Lets either of two triggers close one microswitch in a pistol-shaped pump.
- Datum: the pivot pin's axis and the triggers' mid-plane; x rearward, y up, z left.
- Pivot pin: nylon, 3 mm at its tip and 3.26 mm at its root, from z = -1.2 to the wall at z = -13.5.
- Plunger: tip at x -25, y 25.4, z -6.6. It is pushed upward with 0.8 N, closes at 0.6 mm, has 2 mm of travel, and returns the bar.
- Triggers: each has an acetal disc, 12 mm across and 1.2 mm thick with its rear edge chamfered by 0.3 mm, which moves 6 mm rearward. Rear faces rest at x -24.8 (upper) and -19.6 (lower), axes at y 10 and -8.
- The upper must close the switch before 2 mm of travel, the lower only after 3 mm; both hold it to the end.
- Stop peg: 2 mm, at x -21, y 21.2.
- Spring cups, reaching to z = -5.2, begin at x -15.5 (upper) and -10.3 (lower). Behind them the valves' barrels, 8.2 mm across, run on along the triggers' axes; a screw boss between the barrels ends at z = -0.6.
- Housing sockets: 5.6 mm across, from the wall to z = -4.15, at x -2, y 10 and at x 3.2, y -8.
- 20,000 a year.

The triggers move rearward and the plunger upward, so the bar has to turn the motion. It is a 2 mm plate beside the discs, 0.4 mm clear of them, that rocks on the pin. Two fingers reach sideways over the discs. Each has a ramp that swings the bar over 2.6 mm of trigger travel, and then a dwell, so the switch stays closed for the rest of the stroke.

The timing lies in where the ramps start: 0.1 mm of travel for the upper disc, 3.0 for the lower. Both swing the bar 4.2°, which lifts the plunger 1.9 mm. That is three times what the switch needs, because play and flexing will eat some of it.

To limit tilt, the hub is 12.4 mm long on a bore with 0.2 mm of play. A pad 3 mm wide meets the plunger, and a slot round the peg stops the swing. Acetal slides dry on the nylon pin. The discs are acetal too, a pair that wears faster and can squeak, so the fingers get a little grease where they ride on them. One mould forms plate, fingers and hub together.

The part in build123d (millimetres):

```python
"""Switch bar. It rocks on a long hub between the valves; either trigger swings it up against the switch, whose spring returns it.

Drawn in the whole pump's axes: the pivot pin's axis lies at x 80.5, y -55.5. Directions and z are as in the brief."""

import math
from build123d import *

CUT = Mode.SUBTRACT
DRAFT = 0.6  # degrees, on ribs, bosses and small mouldings
SLOPE = math.tan(math.radians(DRAFT))
HALF, WALL = 15.3, 1.8
INSIDE = HALF - WALL
RAKE = 16  # of the grip
TAN = math.tan(math.radians(RAKE))
PIN_D = 3
BOARD_Y = -20.6
BOARD_T = 1.0
PARTS_Y = BOARD_Y - BOARD_T
SWITCH_H = 6.5
PLUNGER_X = 55.5
PLUNGER_H = 2
TRIGGER_Y = -45.5
TRIGGER_PITCH = 18
STROKE = 6
MOUTH_X = 67.5
RIM, RIM_T, RIM_D = -13, 1.2, 12
VALVES = [(0, 0), (TRIGGER_PITCH * TAN, -TRIGGER_PITCH)]  # fill, dispense
BAR_Z, BAR_T, BAR_PIVOT, BAR_STOP, HUB_D, HUB_TOP = -8.4, 2, (80.5, -55.5), (59.5, -34.3), 6, -0.9
BAR_ARM = [(55.6, -39.3), (57, -41), (62.5, -42), (63.6, -57.2), (66, -58.7), (72, -58.7), (80.5, -58.2), (80.5, -52.7), (76, -50.8), (72.5, -44), (65, -34.5)]
SWING = 4.2
RAMP = 2.6
RAMP_START = (0.1, 3)


def wedge(x0, x1, y0, y1, start, end, draft=DRAFT):
    """A block along z that narrows from start to end; a negative draft widens it."""
    with BuildPart() as block:
        with BuildSketch(Plane.XY.offset(start)), Locations(((x0 + x1) / 2, (y0 + y1) / 2)):
            Rectangle(abs(x1 - x0), abs(y1 - y0))
        extrude(amount=end - start, taper=draft)
    return block.part


def peg(d, start, end, slope=SLOPE):
    """A round pin along z that narrows from start to end; a negative slope widens it."""
    length = abs(end - start)
    return Solid.make_cone(d / 2, d / 2 - slope * length, length, Plane((0, 0, start), z_dir=(0, 0, end - start)))


BLOCK = Pos(MOUTH_X, TRIGGER_Y)
MOUTHS = [BLOCK * Pos(*v) for v in VALVES]


def swung_back(x, y):
    """The point of the bar that lies at x, y once it has swung."""
    return Vector(BAR_PIVOT) + (Vector(x, y) - Vector(BAR_PIVOT)).rotate(Axis.Z, SWING)


top, face, pad = PARTS_Y - SWITCH_H - PLUNGER_H, BAR_Z + BAR_T, (PLUNGER_X - 2.7, PLUNGER_X + 3)
with BuildPart() as bar:
    with BuildSketch(Plane.XY.offset(BAR_Z)):
        Polygon(*BAR_ARM, (pad[1], top), (pad[0], top), align=None)
        stop, travel = Vector(BAR_STOP), swung_back(*BAR_STOP) - Vector(BAR_STOP)
        SlotCenterPoint(stop + travel / 2, stop + travel * 0.95, 2.4, mode=CUT)
    extrude(amount=BAR_T)
    add(wedge(pad[0] + 0.5, pad[1], top - 1.5, top, BAR_Z, face + 1, 0))
    with Locations(BAR_PIVOT):
        add([peg(HUB_D, BAR_Z, HUB_TOP), peg(HUB_D, BAR_Z, 0.15 - INSIDE)])
        add(peg(PIN_D + 0.2, HUB_TOP, -INSIDE, -SLOPE), mode=CUT)
    # A finger over each trigger's rim: a ramp, then a dwell
    for mouth, start in zip(MOUTHS, RAMP_START):
        x, y, _ = (mouth * Pos(RIM + RIM_T - 0.3, RIM_D / 2 + BAR_Z * SLOPE)).position
        crest, end = swung_back(x + start + RAMP, y), swung_back(x + STROKE + 0.8, y)
        with BuildSketch(Plane.XY.offset(BAR_Z)):
            Polygon((x + start, y), crest, end, end + (0, 2.4), (x + start, y + 1.2), align=None)
        extrude(amount=1.5 - BAR_Z, taper=DRAFT)

result = bar.part
```
